Ring that centres a servo motor on a strain wave reducer in a robot's elbow and keeps the reducer's grease out of the motor. Datum: motor face z = 0, positive toward the reducer; mm.

- Motor: pilot 50, 3 high; shaft 14; screwed to the housing on a 70 circle, so drive torque bypasses the ring.
- Housing: recess 62 across, to z 9; then a bore of 46, to z 19.
- Sixteen screw heads stand in the recess between diameters 48.5 and 59.5, from z 6 to 9.
- Reducer: face at z 19, with a pilot bore of 45, 2 deep.
- Wave generator on the shaft: hub 22 across, from z 15.
- Shaft seal to house: 14 × 24 × 6.
- Grease inside, 3,700 rpm.
- Quantity: 1,200 a year.

Concentricity between motor and reducer is the whole task, so the ring is turned from 6061-T6. The motor's pilot and the seal's seat are bored in one chucking, and a collet then holds it true for the spigot.

The spigot is 44.98 mm and enters the reducer's own 45 mm pilot. The housing's 46 mm bore must not compete with it, so the neck there is 45.9 mm and only seals, with a 1 mm O-ring in a groove.

The outside steps round the screw heads. A 61 mm flange, 5.5 mm thick, passes 0.5 mm above them. A 48 mm shoulder goes down inside them to the recess floor at z = 9, where the motor clamps it.

Inside, the seal sits directly behind the pilot, against a 20 mm step. From z = 13 the bore opens to 26 mm, 2 mm clear of the hub all round.

CAD program (FreeCAD, mm):

```python
"""J2 motor adapter."""

import math
import FreeCAD as App
import Part
from FreeCAD import Vector

LEAD_IN = 0.5
FIT = 0.02  # a pilot's clearance, off the shaft
MOTOR_400 = dict(pilot=50, spigot=3)
HUB_Z = 15
SEAL_D = 24
SEAL_W = 6
SEAL_BACK = 20
REDUCER_17 = dict(proud=7.5, pilot=45, spigot=1.5)
O_GROOVE = 0.78
PILOT_CORD = 1
PILOT_GROOVE = 1.5
ADAPTER_GROOVE_Z = 10.5
ARM_Z = 160
ARM_T = 49
ARM_TOP = ARM_Z + ARM_T
J2_RING_OUT = 2.5
J2_FACE = ARM_TOP + J2_RING_OUT + REDUCER_17["proud"]
BREAK = 0.3
J2_MOTOR_Z = 238
ADAPTER_D, ADAPTER_T, ADAPTER_SHOULDER, ADAPTER_BORE, ADAPTER_PLAY, ADAPTER_HUB_ROOM = 61, 5.5, 48, 46, 0.1, 26
J2_RECESS_Z = 229


def chamfered(points):
    """The points of a turned contour; a third number chamfers that corner."""
    out = []
    for k, p in enumerate(points):
        if len(p) == 2:
            out.append(p)
            continue
        for q in (points[k - 1], points[(k + 1) % len(points)]):
            share = p[2] / math.dist(p[:2], q[:2])
            out.append((p[0] + (q[0] - p[0]) * share, p[1] + (q[1] - p[1]) * share))
    return out


def section(points):
    """Half the section of a round piece, as (r, z)."""
    corners = [Vector(r, 0, z) for r, z in chamfered(points)]
    return Part.Face(Part.makePolygon(corners + corners[:1]))


def pilot_groove(pilot, z):
    """The section of an O-ring's groove in a pilot."""
    r0, r1 = pilot / 2 - O_GROOVE * PILOT_CORD, pilot / 2
    return section([(r0, z), (r1, z), (r1, z + PILOT_GROOVE), (r0, z + PILOT_GROOVE)])


def motor_bore(top):
    """Pilot of a 60 mm motor, seat of the lip seal and shaft hole, from the motor's face."""
    pilot, step = MOTOR_400["pilot"] / 2, MOTOR_400["spigot"] + 0.3
    return [(pilot, 0, LEAD_IN), (pilot, step), (SEAL_D / 2, step, LEAD_IN), (SEAL_D / 2, step + SEAL_W), (SEAL_BACK / 2, step + SEAL_W), (SEAL_BACK / 2, top)]


def revolve(face):
    return face.revolve(Vector(0, 0, 0), Vector(0, 0, 1), 360)


def turned(outside, bore):
    """Revolves a ring from its outside and its bore, both listed upward."""
    return revolve(section(outside + bore[::-1]))


def adapter_contour():
    """The spigot centres the motor in the circular spline itself; the frame's bore only seals, and the motor clamps the shoulder."""
    shoulder, face, neck, spigot = J2_MOTOR_Z - J2_RECESS_Z, J2_MOTOR_Z - J2_FACE, (ADAPTER_BORE - ADAPTER_PLAY) / 2, (REDUCER_17["pilot"] - FIT) / 2
    end, step, room = face + REDUCER_17["spigot"], face - 1, HUB_Z - 2
    outside = [(ADAPTER_D / 2, 0, LEAD_IN), (ADAPTER_D / 2, ADAPTER_T, LEAD_IN), (ADAPTER_SHOULDER / 2, ADAPTER_T), (ADAPTER_SHOULDER / 2, shoulder), (neck, shoulder), (neck, step - LEAD_IN), (spigot, step), (spigot, end, BREAK)]
    return outside, motor_bore(room) + [(ADAPTER_HUB_ROOM / 2, room), (ADAPTER_HUB_ROOM / 2, end, LEAD_IN)]


adapter = turned(*adapter_contour())
adapter = adapter.cut(revolve(pilot_groove(ADAPTER_BORE, ADAPTER_GROOVE_Z)))

result = adapter
Part.show(result)
```
